- One of an identical pair that carries a quadcopter's video transmitter, left and right; 1,600 a year.
- Datum: centre of the transmitter pattern, x outward, mm.
- Transmitter screws come up through it at (15.25, ±15.25) for M3, and at (12.75, ±12.75) and (10, ±10) for M2.
- Its own M2 screws come from below at (10.4, ±5) and reach 3.5 into it. They thread into brass inserts, 3.4 over the knurl and 2.5 long, pressed in cold.
- It must stay fixed when the transmitter is taken off.
- A spacer's rungs end at x 7.0 and locate its inner face.
- The tail sleeves begin 21.8 behind the datum.
- Load: a light board's vibration and crash shocks. Outdoors.

The inserts decide this rail's section. A screw reaching 3.5 mm needs a seat 4 mm deep, and I want it closed on top so that nothing touches the board. A 5 mm sheet leaves a 1 mm roof. Phenolic laminate insulates under a live board and is routed flat, with the two seats cut from below.

The seats are 3.2 mm for a 3.4 mm knurl, which bites as it is pressed in. That grip alone holds the rail down while the transmitter is off. At the seats the rail is 6.5 mm wide, leaving about 1.6 mm of wall on each side. The inner face lies at x 7.2, 0.2 mm clear of the spacer's rungs.

From there both ends splay outward to follow the three hole patterns. The rail is 38.8 mm long and ends 19.4 mm from the datum, short of the tail sleeves. It is symmetrical fore and aft, so one piece turned round serves both sides. The thinnest web, between the M3 and outer M2 holes, is about 0.8 mm; I accept it for such a light load.

The model, in CadQuery:

```python
"""Transmitter rail."""

import cadquery as cq

RAIL_T = 5
M3_CLEAR = 3.2
M2_CLEAR = 2.2
OUTER_R = 0.8
INNER_R = 1.2
VIDEO_PATTERNS = (30.5, 25.5, 20)  # video transmitter patterns: M3, M2, M2, all clear through floor, spacer and rails
INSERT_D = 3.2
RAIL_INNER_X = 7.2
RAIL_HALF = [(13.7, 8.9), (17.9, 12.9), (17.9, 17), (15.9, 19.4), (13.8, 19.4), (RAIL_INNER_X, 12.6)]
RAIL_INSERT_AT, RAIL_INSERT_DEPTH = (10.4, 5), 4  # blind, from below, for the rails' own screws

RAIL_HOLES = [[(pitch / 2, side * pitch / 2) for side in (1, -1)] for pitch in VIDEO_PATTERNS]
RAIL_INSERTS = [(RAIL_INSERT_AT[0], side * RAIL_INSERT_AT[1]) for side in (1, -1)]
RAIL_OUTLINE = [*[(x, -y) for x, y in reversed(RAIL_HALF)], *RAIL_HALF]

insert_seats = cq.Workplane("XY").pushPoints(RAIL_INSERTS).circle(INSERT_D / 2).extrude(RAIL_INSERT_DEPTH)

rail = (
    cq.Workplane("XY")
    .polyline(RAIL_OUTLINE)
    .close()
    .extrude(RAIL_T)
    # the two corners nearest the middle point in, all others point out
    .edges("|Z")
    .filter(lambda e: abs(e.Center().y) > 10)
    .fillet(OUTER_R)
    .edges("|Z")
    .filter(lambda e: abs(e.Center().y) < 10)
    .fillet(INNER_R)
    .faces(">Z")
    .workplane(origin=(0, 0, 0))
    .pushPoints(RAIL_HOLES[0])
    .hole(M3_CLEAR)
    .faces(">Z")
    .workplane(origin=(0, 0, 0))
    .pushPoints(RAIL_HOLES[1] + RAIL_HOLES[2])
    .hole(M2_CLEAR)
    .cut(insert_seats)
)

result = rail
```
